A servo motor's encoder sits in an open casting at the rear, and this piece closes it to IP54. From the shaft axis, the casting's flat rear face is 69 mm wide with bowed sides of 72.5 mm radius, corners stepped in at 22.7 mm and a flat top at 37.8 mm; it holds a 1.5 mm O-ring of 56 mm bore in a groove 1.2 mm deep, and M3 screws pass through it at (±18, -27.8) and (±27.8, 18). A hand lever swings past 3.5 mm behind that face, so nothing may stand further out, and we need 3,000 a year.

A flat plate is enough, since the casting already holds the seal groove. It is laser cut from 5052 sheet, which needs no tool at this volume, then countersunk, broken at its edges and painted.

The thickness is 3 mm. An M3 countersink 6.72 mm across goes 1.66 mm deep and leaves 1.34 mm of metal under the head; 2 mm sheet would leave only 0.34 mm. The screw heads end flush, so the lever passes with 0.5 mm to spare.

The outline follows the casting's rear edge, so no rim stands out to catch a hand or hold dirt. Its outer corners have about the casting's rounding. Left square, the laser-cut edges could cut a hand that reaches for the lever, so they are broken by 0.3 mm all round the outline on both faces, before painting. The four screws lie outside the O-ring, so their holes need no seals of their own.

The part in CadQuery (millimetres):

```python
"""Rear cover."""

import cadquery as cq
from math import sqrt

FLANGE = 70
HALF = FLANGE / 2
SIDE_R, RELIEF, RELIEF_R = 73, 23.2, 3
DECK = 38.5
CARRIER_END, MOTOR_END, CARRIER_CORNER_R, COVER_INSET = 251, 254, 4, 0.5
TIES = [(s * x, y) for x, y in ((18, -27.8), (27.8, 18)) for s in (-1, 1)]
SINK_D = 6.72
EDGE_BREAK = 0.3  # on the cut edges that a hand meets, before painting
THREAD = {2.5: (2.9, 2.05, 0.45), 3: (3.4, 2.5, 0.5), 4: (4.5, 3.3, 0.7), 5: (5.5, 4.2, 0.8)}


def body_blank(height, deck, grow, corner):
    """The motor's section: bowed sides with relieved lower corners; the upper corners are filled up to the deck."""
    relief = RELIEF + grow
    bow = HALF + grow
    side = HALF - SIDE_R + sqrt((SIDE_R + grow) ** 2 - relief ** 2)
    top = deck + grow

    def off_diagonal(edge):
        return abs(abs(edge.Center().x) - abs(edge.Center().y))

    return (
        cq.Workplane("XY")
        .moveTo(side, -relief)
        .threePointArc((bow, 0), (side, relief))
        .lineTo(side, top)
        .lineTo(-side, top)
        .lineTo(-side, relief)
        .threePointArc((-bow, 0), (-side, -relief))
        .lineTo(-relief, -relief)
        .lineTo(-relief, -side)
        .threePointArc((0, -bow), (relief, -side))
        .lineTo(relief, -relief)
        .close()
        .extrude(height)
        .edges("|Z")
        .filter(lambda e: e.Center().y < relief - 1 and off_diagonal(e) > 1)
        .fillet(corner + grow)
        .edges("|Z")
        .filter(lambda e: e.Center().y < relief - 1 and off_diagonal(e) < 0.01)
        .fillet(RELIEF_R - grow)
        .edges("|Z")
        .filter(lambda e: e.Center().y > deck - 1)
        .fillet(corner - 2 + grow)
    )


cover = (
    body_blank(MOTOR_END - CARRIER_END, DECK - 0.2, -COVER_INSET, CARRIER_CORNER_R)
    .faces("|Z")
    .edges()
    .chamfer(EDGE_BREAK)  # the outline, on both faces
    .faces(">Z")
    .workplane(origin=(0, 0, MOTOR_END - CARRIER_END))
    .pushPoints(TIES)
    .cskHole(THREAD[3][0], SINK_D, 90)
)

result = cover
```
